- Joins a driverless forklift's steered drive wheel to its chassis. Datum: steering axis and deck underside; +y toward the forks.
- Below: slewing bearing, outer ring 314/262 mm, eight M10 on a 292 mm circle. A motor with a 204 mm flange rises through the middle.
- A stop dog turns with the wheel: radius 134.5 mm, 29° to each side of +x, 4 to 29 mm high. It must stop at 95° each way.
- Steering gearbox at (-195, 0), four M8 at ±35 mm from its middle; angle encoder at (-170.7, 94.3), two M5 at ±41 mm in x. Both have 65 mm pilots and mesh with the bearing's ring gear.
- Home sensor M12 at (172, 0).
- Chassis: wall at y = 187; side plates beneath, x = ±373 to ±393, y = -15 to 187.
- Counterweights, 274 kg in all, on M16 screws at (±205, -115) and (±305, -70).
- Hose and cables: 60 mm ways at (255, 15), (-310, 120), (196, 136).
- Wheel load 10.9 kN upward.
- 120 a year.

The deck must be stiff, weldable and accurate at three centres. I cut it from 25 mm S355 plate by laser. As a beam between the side plates, with only the 93 mm of metal beside the bore and 22 mm of thickness, it sees 5.45 kN x 280 mm / 7,500 mm³ = 203 MPa, against a yield point of 345 MPa. The lever is 373 - 93 = 280 mm, as the load enters all round the bearing's bolt circle, on average 93 mm from the middle. The weld to the wall lowers that stress.

The edges stop at x = ±385, which leaves an 8 mm ledge on each side plate for a fillet weld.

The bore is 252 mm wide and opens to a radius of 136 mm over 124° each way from +x. Its two steps catch the dog at 124 - 29 = 95°, so no separate stops are needed.

A recess 3 mm deep centres the bearing. It and both 65 mm pilots are milled in one set-up after welding, since weld distortion would otherwise spoil the gear centres. Four 6.6 mm holes help to steady the deck for that.

The model, in build123d:

```python
"""Drive deck. About the steering axis; the stop dog swings in the wide part of its bore"""

import math
from build123d import *

PLATE = 20
BULKHEAD_Y = -868
FRONT_Y = BULKHEAD_Y - PLATE
DUCT_X = 240
DECK_HOLE = 60
SIDE_X = 393
DECK_T = 25
WEIGHT_HOLE = 19
WEIGHT_BOLTS = [(205, -1190), (305, -1145)]
STEER_Y = -1075
MODULE = 3
RING_TEETH = 112
PINION_TEETH = 18
PINION_X = -MODULE * (RING_TEETH + PINION_TEETH) / 2
SLEW_D = 314
SLEW_OUTER_CIRCLE = 292
PILOT_H = 3
REDUCER_PILOT = 65
REDUCER_SCREW = 35
STEERING = 90
OVERRUN = 5
DOG_ANGLE = 29
DOG_R = 134.5
DECK_BORE = 252
HOME_R = 172
ANGLE_TOOTH, ANGLE_EAR = 47, 41  # the steering angle encoder's own pinion meshes with this tooth of the ring gear
ANGLE_TURN = 360 * ANGLE_TOOTH / RING_TEETH
ANGLE_AT = (-PINION_X * math.cos(math.radians(ANGLE_TURN)), -PINION_X * math.sin(math.radians(ANGLE_TURN)))
Z = Vector(0, 0, 1)
PITCH = {3: 0.5, 4: 0.7, 5: 0.8, 6: 1, 8: 1.25, 10: 1.5, 12: 1.75, 16: 2}
CLEAR = {3: 3.4, 4: 4.5, 5: 5.5, 6: 6.6, 8: 9, 10: 11, 12: 13.5, 16: 17.5}
ON_BASE = (Align.CENTER, Align.CENTER, Align.MIN)
CUT = Mode.SUBTRACT


def sin(a):
    return math.sin(math.radians(a))


def cos(a):
    return math.cos(math.radians(a))


def circle(d, count, start=0):
    return [(d / 2 * cos(start + 360 * k / count), d / 2 * sin(start + 360 * k / count)) for k in range(count)]


def level(spots, z):
    return [(x, y, z) for x, y in spots]


def both_sides(half):
    return [*half, *[(-x, y) for x, y in reversed(half) if x]]


def facing(at, way):
    return Plane(at, z_dir=way).location


def discs(d, spots, mode=CUT):
    with Locations(*spots):
        Circle(d / 2, mode=mode)


def pegs(d, length, spots, way=Z, mode=Mode.ADD):
    with Locations(*[facing(p, way) for p in spots]):
        Cylinder(d / 2, length, align=ON_BASE, mode=mode)


def holes(d, depth, spots, way=-Z):
    pegs(d, depth, spots, way, CUT)


def tapped(d, depth, spots, way=-Z):
    """Blind tapped holes: the thread, and the tap drill four pitches deeper."""
    holes(d, depth, spots, way)
    holes(round(d - PITCH[d] + 0.01, 1), depth + 4 * PITCH[d], spots, way)


def sector(r, half):
    """A circle's sector that reaches half degrees to each side of +x."""
    low, high = [(r * cos(half), s * r * sin(half)) for s in (-1, 1)]
    with BuildSketch() as outline:
        with BuildLine():
            Polyline(low, (0, 0), high)
            ThreePointArc(high, (r, 0), low)
        make_face()
    return outline.sketch


SLEW_OUTER = circle(SLEW_OUTER_CIRCLE, 8, 22.5)
REDUCER_SCREWS = [(PINION_X + u, v) for u in (-REDUCER_SCREW, REDUCER_SCREW) for v in (-REDUCER_SCREW, REDUCER_SCREW)]
ANGLE_SCREWS = [(ANGLE_AT[0] + u, ANGLE_AT[1]) for u in (-ANGLE_EAR, ANGLE_EAR)]
DECK_HOLES = [(DUCT_X + 15, 15), (-310, 120), (196, 136)]
NOSE_SCREWS = [(s * x, y - STEER_Y) for s in (-1, 1) for x, y in WEIGHT_BOLTS]
DECK_FIXTURE = [(s * x, y) for s in (-1, 1) for x, y in ((120, 165), (160, -150))]  # holes by which it is held for milling


def pilot_recess(d, at, way):
    """It centres a ring, and has a lead-in."""
    holes(d, PILOT_H, [at], way)
    with Locations(facing(at, way)):
        Cone(d / 2 + 0.5, d / 2, 0.5, align=ON_BASE, mode=CUT)


with BuildPart() as deck:
    with BuildSketch():
        Polygon(*both_sides([(SIDE_X - 8, FRONT_Y - STEER_Y), (SIDE_X - 8, -75), (250, -178)]), align=None)
        discs(DECK_BORE, [(0, 0)])
        add(sector(DOG_R + 1.5, STEERING + OVERRUN + DOG_ANGLE), mode=CUT)
        discs(REDUCER_PILOT, [(PINION_X, 0), ANGLE_AT])
        discs(DECK_HOLE, DECK_HOLES)
    extrude(amount=DECK_T)
    pilot_recess(SLEW_D, (0, 0, 0), Z)
    holes(CLEAR[10], DECK_T, level(SLEW_OUTER, DECK_T))
    holes(8, DECK_T, level(REDUCER_SCREWS, DECK_T))
    tapped(5, 10, level(ANGLE_SCREWS, DECK_T))
    holes(WEIGHT_HOLE, DECK_T, level(NOSE_SCREWS, DECK_T))
    holes(12.5, DECK_T, [(HOME_R, 0, DECK_T)])
    holes(CLEAR[6], DECK_T, level(DECK_FIXTURE, DECK_T))

result = deck.part
```
